- A spring can swings about 18° each way between two walls, on one fixed pin at each side. This is that pin; 5,000 a year are needed.
- Datum: the wall's outer face, z = 0, going inward.
- Wall: 37 mm thick, bored 50 mm, with four M6 threads on a 72 mm circle in its outer face, which is machined to 96 mm across.
- Can: its side face is at 40 mm. A needle bearing 45 mm in bore and 23 mm wide sits in it from 40 to 63 mm, with a grease hole in the middle of its inner ring.
- Load: half of 27.5 kN, square to the pin, always from much the same side.
- The can is in place before the pin goes in from outside. Grease must be added from outside too.

The pin is a short cantilever. The load of 13.75 kN acts 11.5 mm beyond the step to the 45 mm seat: 13,750 × 11.5 / 8,950 = 18 MPa. The bearing and the wall set the diameters, not strength.

It is turned from 42CrMo4 and ground at the bearing seat. The body is 49.95 mm for the wall, and its end at 40 mm is the shoulder for the inner ring. The seat is ground to 44.98 mm. A load that stays on one side of the ring allows a sliding fit, so the pin can be pushed into a can that already hangs in place.

A 94 mm head, 12 mm thick, lies on the machined face and sinks its four screws. An M6 thread at its centre takes the grease nipple. A 5 mm way, a 3 mm cross hole and a groove lead the grease to the ring's hole.

The part in FreeCAD (millimetres):

```python
"""Trunnion pin. z = 0 is the wall's outer face, but +z points outward: the head stands on +z, and the tip lies at z = -62."""

import math
import FreeCAD as App
import Part
from FreeCAD import Vector

X, Z = Vector(1, 0, 0), Vector(0, 0, 1)
CLOSE = 0.02  # play of the seat in the bearing's inner ring, on the diameter
CLEAR = {4: 4.5, 5: 5.5, 6: 6.6, 8: 9, 10: 11, 12: 13.5, 16: 17.5, 20: 24}
OUTER_WALL_X = (-372, -333)
CAN_X = -160
CAN_BOSS = 170
TRUNNION_D = 50
TRUNNION_SEAT_D = 45
TRUNNION_SEAT = 22


def polar(r, angle):
    return r * math.cos(math.radians(angle)), r * math.sin(math.radians(angle))


def spaced(count, first=0):
    return [first + 360 * k / count for k in range(count)]


TRUNNION_LENGTH = CAN_X - CAN_BOSS + TRUNNION_SEAT - OUTER_WALL_X[0] - 2
TRUNNION_GREASE_Z = TRUNNION_SEAT - 11.5 - TRUNNION_LENGTH  # under the grease hole of the needle bearing


def grease_groove(r, z):
    """Round a pin, so that the inner ring's hole is fed however it stands."""
    return [(r, z - 2), (r - 0.8, z - 2), (r - 0.8, z + 2), (r, z + 2)]


TRUNNION_SEAT_R = (TRUNNION_SEAT_D - CLOSE) / 2  # g6: the springs' load stands on one side of the inner ring, so the pin slides into it
TRUNNION_R = TRUNNION_D / 2 - 0.025
TRUNNION_PIN = [
    (0, -TRUNNION_LENGTH),
    (TRUNNION_SEAT_D / 2 - 0.6, -TRUNNION_LENGTH),
    (TRUNNION_SEAT_R, 2 - TRUNNION_LENGTH),
    *grease_groove(TRUNNION_SEAT_R, TRUNNION_GREASE_Z),
    (TRUNNION_SEAT_R, TRUNNION_SEAT - TRUNNION_LENGTH),
    (TRUNNION_R, TRUNNION_SEAT - TRUNNION_LENGTH),
    (TRUNNION_R, 0),
    (47, 0),
    (47, 10),
    (45, 12),
    (0, 12),
]

points = [Vector(r, 0, z) for r, z in TRUNNION_PIN]
profile = Part.Face(Part.makePolygon(points + points[:1]))
pin = profile.revolve(Vector(0, 0, 0), Z, 360)

# screw seats and screws
for angle in spaced(4, 45):
    x, y = polar(36, angle)
    pin = pin.cut(Part.makeCylinder(11 / 2, 7, Vector(x, y, 5.5), Z))
    pin = pin.cut(Part.makeCylinder(CLEAR[6] / 2, 6.5, Vector(x, y, -0.5), Z))

# grease way, with the drill's point at its end
floor = TRUNNION_GREASE_Z - 2
pin = pin.cut(Part.makeCylinder(5 / 2, 12.5 - floor, Vector(0, 0, floor), Z))
pin = pin.cut(Part.makeCone(5 / 2, 0, 5 / 2 * math.tan(math.radians(31)), Vector(0, 0, floor), -Z))

# cross way, from the groove into the grease way
pin = pin.cut(Part.makeCylinder(3 / 2, TRUNNION_SEAT_D / 2 + 0.5, Vector(0, 0, TRUNNION_GREASE_Z), X))

# grease: M6 thread, whose tap drill is the grease way
pin = pin.cut(Part.makeCylinder(6 / 2, 10.5, Vector(0, 0, 2), Z))

result = pin
Part.show(result)
```
